At each end of a vacuum lifting frame a crosspiece carries two suction cups, one toward each tip. It joins two long rails of 38.1 mm square tube, which butt against its side 85 mm to each side of its middle.

Each cup hangs from a sliding sleeve, 45 mm long and 39.45 mm square inside. The sleeve must slide along the crosspiece and lock anywhere by a knob. Its outermost working place is centred 255 mm from the middle. It must not fall off the tip if the knob comes loose, yet a mechanic must be able to take it off. The sleeve rests on the crosspiece's top, so all its play is underneath.

The worst load on one cup is about 320 N, 33 mm outside the crosspiece's centre line. The tips are closed with welded caps. Plan for 100 a year.

The sleeve wants a straight square bar with the same section all along, and that is stock box tube: 38.1 mm square with a 2 mm wall, in S355, sawn to 580 mm. It leaves the sleeve 1.35 mm of play.

The cup's 320 N act 151 mm outside the rail and bend the tube with about 15 MPa, so the thin wall is ample.

With the sleeve at its outermost place, its end lies 277.5 mm from the middle and the tube's tip at 290. In between, 7 mm from each tip, a 3.4 mm hole in the underside takes a tapping screw. The play there is only 1.35 mm, so the sleeve cannot pass the screw's head, and taking out the screw frees it.

The same holes let the hot air out while the caps are welded on.

CAD program (CadQuery, mm):

```python
"""Frame end. It lies along z from one tip at z = 0, so its middle is at z = 290; its underside faces -y."""

import cadquery as cq

FRAME = 38.1
FRAME_WALL = 2
FRAME_HALF = 290
STOP_SCREW_IN, STOP_SCREW_PILOT = 7, 3.4  # under each tube's end a screw's head keeps the slider on; its hole vents the tube in welding


def rounded_bar(w, h, length, radius):
    return cq.Workplane("XY").rect(w, h).extrude(length).edges("|Z").fillet(radius)


w = FRAME
h = FRAME
wall = FRAME_WALL
length = 2 * FRAME_HALF
corner = 2

tube = rounded_bar(w, h, length, corner * wall).cut(
    rounded_bar(w - 2 * wall, h - 2 * wall, length, (corner - 1) * wall)
)

# XZ faces -y, so the holes go through the underside only
holes = (
    cq.Workplane("XZ")
    .pushPoints([(0, z) for z in (STOP_SCREW_IN, length - STOP_SCREW_IN)])
    .circle(STOP_SCREW_PILOT / 2)
    .extrude(max(w, h))
)

result = tube.cut(holes)
```
